- Inner link of a glass robot's arm. It turns level on the shoulder and carries the outer link, the motor and two belts.
- Datum: shoulder axis and underside; x toward the elbow.
- Shoulder: a reducer's carrier, 250 across, enters 3 from below; twelve M12 screws on a 196 circle.
- Elbow at x = 1,300: a reducer's carrier, 164 across, seats at height 128, eight M12 on a 130 circle. Its flange, 240 across, hangs down to 200. The outer link sweeps past at 213.
- Motor: hangs from a 340 x 256 plate below, axis at x = 990. Belts run from it to both joints at heights 53 to 117.
- Stop: an M16 screw in the underside at x = 160 meets sleeves on the shoulder reducer's case.
- Cover: 250 across, closes the elbow from below, six M4 on a 235 circle.
- Cables: two come up through the shoulder and are tied to the floor; one ends at the motor, one goes on through the elbow.
- Load at full reach: tilt of 6.1 kN·m at the shoulder, acting up to 30° off the link's line, and 3.4 at the elbow.
- Stiffness matters: the glass must not sag.
- 60 a year, clean room.

Because the load acts up to 30° off the link, up to half of the 6.1 kN·m is twist, so the link is a closed box. At 300 x 205 mm with 8 mm walls, 3 kN·m gives only 3.3 MPa of shear. The top at 205 stays 8 under the outer link. Belts and pulleys run inside, but the top is open over the shoulder, 280 across, and the robot has no lid there yet. As it stands, belt dust gets out into the clean room; a lid must go on the opening's rebate, held by the six M4 threads round it.

A cored sand casting in A356 forms box, bosses and openings in one piece, at a weight the shoulder can swing. Machining makes only the seats, recesses and holes.

The stiffness is lost at the ends and openings, so the metal goes there:

- walls of 14 at the shoulder and 10 at the elbow, each end closed off by a bulkhead with a window;
- seven ribs under the elbow's seat;
- a rim 26 thick round the motor's hatch, where the floor is cut; the recess for the motor's plate leaves 18 of it.

The walls taper between these places, which also helps the metal feed. I estimate 41 MPa at the worst spot and 9 mm of drop at the load, both to be tested. So the link alone does let the glass sag, by those 9 mm; the controller must raise the robot's lift by as much to bring the load's centre back to its height. The lift stays level, so it can't take out the lean that comes with the drop: the load lies 2.4 m ahead of the elbow and 3.5 m ahead of the shoulder, so 9 mm there means about 3 mm in each metre of glass. The hand must be shimmed to rise by that much.

The model, in build123d:

```python
"""First link."""

from functools import cache
from math import cos, dist, radians, sin, sqrt, tan
from types import SimpleNamespace as Sizes
from build123d import *

ARM_LINK = 1300
ARM_ANGLE = 30  # first arm links, forward of sideways
DRAFT = 1
PRINT = 50  # length of a core print
ROOT = 6  # radius in the corners of cored rooms
FED_BORE = 80  # a bore as cast, where a riser stands on its stock
ZERO_PIN = 6  # each axis has two holes that line up when the arm stands at ARM_ANGLE, to set its encoder by
PITCH = {3: 0.5, 4: 0.7, 5: 0.8, 6: 1, 8: 1.25, 10: 1.5, 12: 1.75, 16: 2, 20: 2.5, 24: 3}
TAP_DRILL = {3: 2.5, 4: 3.3, 5: 4.2, 6: 5, 8: 6.8, 10: 8.5, 12: 10.2, 16: 14, 20: 17.5, 24: 21}
CLEARANCE = {3: 3.4, 4: 4.5, 5: 5.5, 6: 6.6, 8: 9, 10: 11, 12: 13.5, 16: 17.5, 20: 22, 24: 26}
SUNK_HEAD = 2.24  # ISO 10642 head, in thread diameters
UP, DOWN = 1, -1
STAND = (Align.CENTER, Align.CENTER, Align.MIN)
ARM_REDUCER = Sizes(ratio=75, flange=240, flange_t=16, flange_at=0, body=200, spigot=190, carrier=164, length=88, case_pcd=220, case_n=12, case_m=8, case_start=15, rollers=8,
                    out_pcd=130, out_n=8, out_m=12, bolt_seat=2, tube=32, bore=28, shaft=58, seat=50, key=(14, 3), thread=45, pilot=60)
SHOULDER_UNIT = Sizes(**dict(vars(ARM_REDUCER), flange=346, flange_t=22, flange_at=46, body=284, spigot=280, carrier=250, length=104, case_pcd=320, case_n=15, case_m=12, case_start=0,
                             out_pcd=196, out_n=12, bolt_seat=16))
ARM_MOTOR = Sizes(frame=150, flange_t=18, length=198, cap=90, cap_l=60, spigot=130, pcd=165, m=10, shaft=28, collar=55, tip=118, key=(8, 3), socket=15, mouth=95)
MOUNT = Sizes(m=6, height=12, foot=10, width=16, side=20)  # of a cable tie or coupling; its thread stands to the left of the cable


def polar(r, angle, at=(0, 0)):
    return at[0] + r * cos(radians(angle)), at[1] + r * sin(radians(angle))


def ring(pcd, count, start=0, at=(0, 0)):
    return [polar(pcd / 2, start + 360 * k / count, at) for k in range(count)]


def grid(xs, ys):
    return [(x, y) for x in xs for y in ys]


def both(value):
    return -value, value


def plain(points, d, z, way, length, plane=Plane.XY, **more):
    """Holes that enter at height z and run `way` along the plane's normal; through, unless `blind`."""
    return Sizes(**{**dict(points=points, d=d, z=z, way=way, length=length, plane=plane, tap=0, ream=False, sink=0, blind=False), **more})


def clear(points, m, z, way, length, sunk=False, **more):
    return plain(points, CLEARANCE[m], z, way, length, sink=SUNK_HEAD * m * sunk, **more)


def tapped(points, m, z, way, length, **more):
    return plain(points, TAP_DRILL[m], z, way, length, tap=m, **more)


def reamed(points, d, z, way, length, **more):
    return plain(points, d, z, way, length, ream=True, **more)


def drill_depth(hole):
    """How far the drill of a blind hole runs at its full diameter."""
    return hole.length + (3 * PITCH[hole.tap] if hole.tap else 0.5)


def drill(patterns):
    for hole in patterns:
        r, core = (hole.tap or hole.d) / 2, (hole.d - 0.2 * hole.ream) / 2
        mouth = [(hole.sink / 2, 0), (r, hole.sink / 2 - r)] if hole.sink else [(r, 0)]
        end = [(r, hole.length), (core, hole.length), (core, drill_depth(hole)), (0, drill_depth(hole) + 0.6 * core)] if hole.blind else [(r, hole.length + 1), (0, hole.length + 1)]
        cutter = solid_of([(x, hole.z + hole.way * depth) for x, depth in [(0, -0.5), (mouth[0][0], -0.5), *mouth, *end]])
        add([hole.plane.location * Pos(x, y) * cutter for x, y in hole.points], mode=Mode.SUBTRACT)


def seat(d, mouth, floor, was=0, at=(0, 0), fit=False, lead=0, through=False, above=0.5, plane=Plane.XY):
    """A bore, rebate or spot face of diameter d from `mouth` to `floor`, cut where a hole of diameter `was` is."""
    return Sizes(d=d, mouth=mouth, floor=floor, was=was, at=at, fit=fit, lead=lead or fit * 1, through=through, above=above, plane=plane)


def bore(seats):
    for s in seats:
        out, r = (UP if s.mouth > s.floor else DOWN), s.d / 2
        top, bottom = s.mouth + out * s.above, s.floor - out * s.through
        lead = [(r + s.lead, top), (r + s.lead, s.mouth), (r, s.mouth - out * s.lead)] if s.lead else [(r, top)]
        add(s.plane.location * Pos(*s.at) * solid_of([(0, top), *lead, (r, bottom), (0, bottom)]), mode=Mode.SUBTRACT)


def solid_of(profile):
    """A profile of (radius, z), turned about z."""
    with BuildPart() as part:
        with BuildSketch(Plane.XZ):
            Polygon(*profile, align=None)
        revolve(axis=Axis.Z)
    return part.part


def spun(profile, at=(0, 0), mode=Mode.ADD):
    add(Pos(*at) * solid_of(profile), mode=mode)


def post(r, z0, z1, at=(0, 0), mode=Mode.ADD):
    spun([(0, z0), (r, z0), (r, z1), (0, z1)], at, mode)


def cored(r, inside, face, at=(0, 0), way=None):
    """The core of a round opening: straight from `inside` to `face`, then its tapered print."""
    way = way or (UP if face > inside else DOWN)
    spun([(0, inside), (r, inside), (r, face), (r - PRINT / 20, face + way * PRINT), (0, face + way * PRINT)], at)


def disc(r, at=(0, 0)):
    with BuildSketch() as sketch:
        with Locations(at):
            Circle(r)
    return sketch.sketch


def oblong(x0, x1, y0, y1, r=0):
    with BuildSketch() as sketch:
        with Locations(((x0 + x1) / 2, (y0 + y1) / 2)):
            RectangleRounded(x1 - x0, y1 - y0, r) if r else Rectangle(x1 - x0, y1 - y0)
    return sketch.sketch


def oval(length, width, at):
    with BuildSketch() as sketch:
        with Locations(at):
            SlotOverall(length, width)
    return sketch.sketch


def necked(sketch, r, *bosses):
    """The sketch, blended where it runs into these round bosses (radius, centre)."""
    with BuildSketch() as flat:
        add(sketch)
        fillet([v for v in flat.vertices() if abs(v.Y) > 1 and any(abs(dist((v.X, v.Y), at) - radius) < 0.01 for radius, at in bosses)], r)
    return flat.sketch


def pierced(sketch, *windows):
    with BuildSketch() as flat:
        add(sketch)
        for window in windows:
            add(window, mode=Mode.SUBTRACT)
    return flat.sketch


def merged(*sketches):
    with BuildSketch() as flat:
        for sketch in sketches:
            add(sketch)
    return flat.sketch


def slab(sketch, z0, z1, mode=Mode.ADD):
    extrude(Pos(0, 0, z0) * sketch, amount=z1 - z0, dir=(0, 0, 1), mode=mode)


def drafted(sketch, parting, low, high, mode=Mode.ADD, blend=(0, 0), draft=DRAFT):
    """The sketch, at its full size on the parting, drawn with draft; only what lies from low to high is kept. blend rounds its two ends."""
    with BuildPart() as body:
        extrude(Pos(0, 0, parting) * sketch, amount=max(high - parting, parting - low), taper=draft)
        mirror(about=Plane.XY.offset(parting))
        with Locations((0, 0, low)):
            Box(5000, 5000, high - low, align=STAND, mode=Mode.INTERSECT)
        for end, r in zip((0, -1), blend):
            if r:
                fillet(body.faces().sort_by(Axis.Z)[end].edges(), r)
    add(body.part, mode=mode)


def carrier_bolts(unit, at=(0, 0)):
    return ring(unit.out_pcd, unit.out_n, 180 / unit.out_n, at)


COUPLING_FEET = (-32, -16)


def mount_screws(mounts):
    """Where the threads of these mounts (piece, place, heading) stand: one under a tie, two under a coupling."""
    return [polar(MOUNT.side, angle + 90, polar(x, angle, at)) for piece, at, angle in mounts for x in (COUPLING_FEET if "coupling" in piece else [0])]


COVER = Sizes(d=250, opening=218, pcd=235, count=6, sunk=0)
COVER_T, COVER_RIM = 4, 16
GASKET_FITTED = 0.8


def cover_depth(cover):
    return cover.sunk + COVER_T + GASKET_FITTED


def cover_screws(cover, at=(0, 0)):
    return ring(cover.pcd, cover.count, 180 / cover.count, at)


def cover_seat(cover, face, inward, at):
    return seat(cover.d + 2, face, face + inward * cover_depth(cover), cover.opening, at)


def cover_holes(cover, face, inward, at):
    return tapped(cover_screws(cover, at), 4, face + inward * cover_depth(cover), inward, COVER_RIM - cover_depth(cover))


CABLE_HOLE = 80
CABLE_BUSH = 20
PILOT_DEPTH = 3
STOP_PIN = 16
STOP_PIN_R = SHOULDER_UNIT.case_pcd / 2
SHOULDER_ZERO = (183.5, 40)  # radius and angle, on the first link
ARM_WALL = 8
FIRST_DEPTH, FIRST_HALF, SHOULDER_R, FIRST_ELBOW_R = 205, 150, 183, 158
SHOULDER_TOP, SHOULDER_STEP = 197, 150
SHOULDER_OPENING, SHOULDER_REBATE = 280, (294, 6)
SHOULDER_EARS, SHOULDER_EAR = ring(298, 6), 26  # round the threads for a lid
NECK_BLEND = 40  # where a boss meets the beam
SHOULDER_BOX = Sizes(wall=14, floor=27, rim=22, bore=160, x=190, window=(95, 28, 170, 60))
ELBOW_BOX = Sizes(wall=10, floor=COVER_RIM, rim=16, x=ARM_LINK - 128, window=(68, 36, 98, 20), ribs=range(-135, 136, 45))
ARM_RIB, ARM_ROOT, BEAM_TAPERS = 10, 10, (380, 1090)
FAR_END = (ARM_LINK, 0)
SECOND_LEVEL, ELBOW_ZERO = FIRST_DEPTH + 8, 140  # room for two faces as cast and for the sag under load
ARM_ELBOW_SEAT = SECOND_LEVEL + PILOT_DEPTH
ARM_ELBOW_CARRIER = ARM_ELBOW_SEAT - ARM_REDUCER.length
ELBOW_WEB, ELBOW_WELL_R = (ARM_ELBOW_CARRIER - 23, ARM_ELBOW_CARRIER + PILOT_DEPTH), ARM_REDUCER.flange / 2 + 6
ARM_MOTOR_X = ARM_LINK - 310
ARM_PLATE = (770, 1110, -128, 128)
ARM_PLATE_SUNK = 8
ARM_PLATE_TRAVEL = 4
ARM_HATCH, ARM_HATCH_AT, ARM_HATCH_RIM, HATCH_RAMP = (290, 208), (948, 0), 26, (700, 756)
ARM_PLATE_SCREWS = grid([800, ARM_HATCH_AT[0], 1080], both(116))
ARM_CABLE_AT = (ARM_MOTOR_X, -ARM_MOTOR.frame / 2 - ARM_MOTOR.socket)
ARCH_X = 112
HAND_GROMMET = (105, 45)
FIRST_ARCH, TWIN_TIE, ARM_TIE, FIRST_COUPLING = ("Twin cable tie", (ARCH_X, 0), 0), (400, 0), (660, ARM_CABLE_AT[1]), (640, 95)
FIRST_MOUNTS = [("Twin cable tie", TWIN_TIE, 0), ("Arm cable tie", ARM_TIE, 0), ("Hand coupling", FIRST_COUPLING, 0)]


@cache
def first_link_shell():
    bosses = [(SHOULDER_R, (0, 0)), (FIRST_ELBOW_R, FAR_END)]
    with BuildPart() as body:
        drafted(necked(merged(oblong(0, ARM_LINK, *both(FIRST_HALF)), *[disc(*boss) for boss in bosses]), NECK_BLEND, *bosses), 0, 0, FIRST_DEPTH)
        drafted(oblong(-2 * SHOULDER_R, SHOULDER_STEP, *both(2 * SHOULDER_R)), FIRST_DEPTH, SHOULDER_TOP, FIRST_DEPTH, Mode.SUBTRACT)
    return body.part


def boss_room(box, r, at):
    """The plan inside an end of the link, as far as its bulkhead."""
    boss, beam = (r - box.wall, at), oblong(*sorted((box.x, ARM_LINK / 2)), *both(r))
    return necked(merged(pierced(disc(*boss), beam), oblong(*sorted((at[0], box.x)), *both(FIRST_HALF - box.wall), 2 * ARM_ROOT)), NECK_BLEND + 2 * box.wall, boss)


def beam_room():
    """Between the bulkheads; each section has its place and the thickness of its sides, floor and roof."""
    wall, shoulder, elbow = ARM_WALL, SHOULDER_BOX, ELBOW_BOX
    sections = [(shoulder.x + ARM_RIB, shoulder.wall, 2 * wall, shoulder.rim), (BEAM_TAPERS[0], wall, wall, wall), (HATCH_RAMP[0], wall, wall, wall),
                (HATCH_RAMP[1], wall, ARM_HATCH_RIM, wall), (BEAM_TAPERS[1], wall, ARM_HATCH_RIM, wall), (elbow.x - ARM_RIB, elbow.wall, ARM_HATCH_RIM - 4, elbow.rim)]
    with BuildPart() as room:
        for x, sides, floor, roof in sections:
            corners = [(FIRST_HALF - sides - z * tan(radians(DRAFT)), z) for z in (floor, FIRST_DEPTH - roof)]
            with BuildSketch(Plane.YZ.offset(x)) as section:
                Polygon(*corners, *[(-y, z) for y, z in corners[::-1]], align=None)
                fillet(section.vertices(), ROOT)
        loft(ruled=True)
        fillet([edge for end in (0, -1) for edge in room.faces().sort_by(Axis.X)[end].edges()], ROOT - 1)
    return room.part


def elbow_rib():
    """It stands above and below the seat's web, clear of the reducer and the belt."""
    inner, outer, roof = ARM_REDUCER.body / 2 + 4, sqrt(2) * FIRST_HALF, FIRST_DEPTH - ELBOW_BOX.rim
    with BuildPart() as rib:
        with BuildSketch(Plane.XZ):
            Polygon((inner, ELBOW_WEB[1] - 1), (inner, roof - 12), (ELBOW_WELL_R + 4, roof + 1), (outer, roof + 1), (outer, 50), (FIRST_ELBOW_R, 50), (ARM_REDUCER.carrier / 2, ELBOW_WEB[0] + 1), align=None)
        extrude(amount=ARM_RIB / 2, both=True)
    return rib.part


@cache
def first_link_cores():
    shoulder, elbow = SHOULDER_BOX, ELBOW_BOX
    with BuildPart() as core:
        drafted(boss_room(shoulder, SHOULDER_R, (0, 0)), 0, shoulder.floor, SHOULDER_TOP - shoulder.rim, blend=(ARM_ROOT, ARM_ROOT))
        for low, high in ((elbow.floor, ELBOW_WEB[0]), (ELBOW_WEB[1], FIRST_DEPTH - elbow.rim)):
            drafted(boss_room(elbow, FIRST_ELBOW_R, FAR_END), 0, low, high, blend=(ARM_ROOT, ARM_ROOT))
        add([Pos(*FAR_END) * Rot(0, 0, angle) * elbow_rib() for angle in elbow.ribs], mode=Mode.SUBTRACT)
        add(beam_room())
        for x, (half, *window) in ((shoulder.x, shoulder.window), (elbow.x - ARM_RIB, elbow.window)):
            with BuildSketch(Plane.YZ.offset(x + ARM_RIB / 2)):
                add(oblong(*both(half), *window))
            extrude(amount=ARM_RIB / 2 + ARM_ROOT, both=True)
        with BuildSketch(Plane.YZ.offset(elbow.x - ARM_RIB / 2)):
            add(disc(CABLE_BUSH / 2, HAND_GROMMET))
        extrude(amount=ARM_RIB, both=True)
        post(CABLE_HOLE / 2, ELBOW_WEB[0] - 1, ELBOW_WEB[1] + 1, FAR_END)
        cored(FED_BORE / 2, shoulder.floor + 1, 0)
        cored(SHOULDER_OPENING / 2, SHOULDER_TOP - shoulder.rim - 1, SHOULDER_TOP)
        cored(ELBOW_WELL_R, FIRST_DEPTH - elbow.rim, FIRST_DEPTH, FAR_END)
        cored(COVER.opening / 2, elbow.floor + 1, 0, FAR_END)
        drafted(oval(*ARM_HATCH, ARM_HATCH_AT), 0, -PRINT, ARM_HATCH_RIM + 1)
    return core.part


ARM_PLATE_RECESS = (ARM_PLATE[0] - ARM_PLATE_TRAVEL - 1, ARM_PLATE[1] + ARM_PLATE_TRAVEL + 1, ARM_PLATE[2] - 0.5, ARM_PLATE[3] + 0.5, 12)
FIRST_COVER = (COVER, 0, UP, FAR_END)
FIRST_LINK_SEATS = [seat(SHOULDER_UNIT.carrier, 0, PILOT_DEPTH, FED_BORE, fit=True), seat(SHOULDER_BOX.bore, PILOT_DEPTH, SHOULDER_BOX.floor, FED_BORE, through=True), cover_seat(*FIRST_COVER),
                    seat(SHOULDER_REBATE[0], SHOULDER_TOP, SHOULDER_TOP - SHOULDER_REBATE[1], SHOULDER_OPENING),
                    *[seat(SHOULDER_EAR, FIRST_DEPTH, SHOULDER_TOP - SHOULDER_REBATE[1], at=at) for at in SHOULDER_EARS],
                    seat(ARM_REDUCER.carrier, ELBOW_WEB[1], ARM_ELBOW_CARRIER, CABLE_HOLE, FAR_END, fit=True)]
FIRST_LINK_HOLES = [tapped(carrier_bolts(SHOULDER_UNIT), SHOULDER_UNIT.out_m, PILOT_DEPTH, UP, SHOULDER_BOX.floor - PILOT_DEPTH), cover_holes(*FIRST_COVER),
                    tapped(SHOULDER_EARS, 4, SHOULDER_TOP - SHOULDER_REBATE[1], DOWN, 8, blind=True),
                    clear(mount_screws(FIRST_MOUNTS), MOUNT.m, 0, UP, ARM_WALL, sunk=True), tapped(mount_screws([FIRST_ARCH]), MOUNT.m, SHOULDER_BOX.floor, DOWN, 12, blind=True),
                    tapped(carrier_bolts(ARM_REDUCER, FAR_END), ARM_REDUCER.out_m, ARM_ELBOW_CARRIER, DOWN, ARM_ELBOW_CARRIER - ELBOW_WEB[0]),
                    tapped(ARM_PLATE_SCREWS, 8, ARM_PLATE_SUNK, UP, ARM_HATCH_RIM - ARM_PLATE_SUNK), tapped([(STOP_PIN_R, 0)], STOP_PIN, 0, UP, SHOULDER_BOX.floor),
                    reamed([polar(*SHOULDER_ZERO)], ZERO_PIN, 0, UP, SHOULDER_BOX.floor), reamed([polar(ELBOW_ZERO, angle, FAR_END) for angle in both(2 * ARM_ANGLE)], ZERO_PIN, FIRST_DEPTH, DOWN, 10, blind=True)]


@cache
def make_first_link():
    with BuildPart() as link:
        add(first_link_shell())
        add(first_link_cores(), mode=Mode.SUBTRACT)
        slab(oblong(*ARM_PLATE_RECESS), -1, ARM_PLATE_SUNK, Mode.SUBTRACT)
        bore(FIRST_LINK_SEATS)
        drill(FIRST_LINK_HOLES)
    return link.part


result = make_first_link()
```
